- Guides the sliding collar of a folding stool along its column, a steel tube of 25 mm outside diameter, over 107 mm of travel.
- Three bent steel pieces, each 22 mm high, surround it on a 29.5 mm diameter and must stay put on it. Their middles lie at 0°, 120° and 240°.
- At 0°, halfway up, an M6 hand screw passes through to the column. It draws the sleeve against the column's far side with up to 2.5 kN.
- Travel ends on two stops at 140°: a 4 mm cross pin below, standing 5 mm out of the column, and a round dimple above, standing 2 mm out.
- It must slide freely by hand after plating, without catching on the column.
- Needed: 50,000 a year, for damp rooms.

A bush wrapped from 2 mm S355 strip costs less material and machining than a turned ring. Its 25.5 mm bore leaves 0.5 mm of play on the column, and its outside gives the 29.5 mm seat.

Both ends flare outward at 45°, starting 11 mm from the middle. The flares trap the three 22 mm pieces before welding. They also give the bore rounded mouths that lead it along the column, and provide the faces that meet the pin and the dimple.

The 0.8 mm seam sits at 120°, under the middle of one surrounding piece, which bridges it once welded. That is 20° away from the stops, so pin and dimple both meet an unbroken stretch of flare.

A 7.5 mm hole in the front wall only clears the M6 screw. The screw's thread is elsewhere, so the sleeve is pulled as part of the whole collar. The welded collar is chromed.

CAD program (CadQuery, mm):

```python
"""Collar sleeve."""

from math import cos, radians, sin
import cadquery as cq

TUBE_D = 25
LEG_ANGLES = (-90, 30, 150)
COLLAR_T = 2
LOWER_H = 22
EAR_ANGLE = 180 / len(LEG_ANGLES)  # from the middle of a segment
SLEEVE_BORE, SLEEVE_SEAM = TUBE_D + 0.5, 0.8  # a bush wrapped from strip; a segment bridges its seam, 120 degrees round from the screw hole
SLEEVE_D = SLEEVE_BORE + 2 * COLLAR_T  # the lower segments are welded round it
SLEEVE_HOLE = 7.5  # clears the collar screw
FLARE, FLARE_R, LIP_L = 45, 1, 2  # its ends are flared over them, and lead it along the tube


def bend(radius):
    """The step across a flare's bend, outwards and upwards."""
    return (radius * (1 - cos(radians(FLARE))), radius * sin(radians(FLARE)))


dx, dz = bend(FLARE_R)

sleeve = (
    cq.Workplane("XZ")
    .moveTo(SLEEVE_BORE / 2, 0)
    .vLine(LOWER_H / 2)
    .tangentArcPoint(bend(FLARE_R + COLLAR_T))
    .polarLine(LIP_L, 90 - FLARE)
    .polarLine(COLLAR_T, -FLARE)
    .polarLine(LIP_L, 270 - FLARE)
    .tangentArcPoint((-dx, -dz))
    .vLine(-LOWER_H / 2)
    .close()
    .revolve(360, (0, 0, 0), (0, 1, 0))
    .mirror("XY", union=True)
)

screw_hole = cq.Workplane("YZ").circle(SLEEVE_HOLE / 2).extrude(SLEEVE_D)
seam = (
    cq.Workplane("XY")
    .box(SLEEVE_D, SLEEVE_SEAM, 2 * LOWER_H, centered=(False, True, True))
    .rotate((0, 0, 0), (0, 0, 1), 2 * EAR_ANGLE)
)

result = sleeve.cut(screw_hole).cut(seam)
```
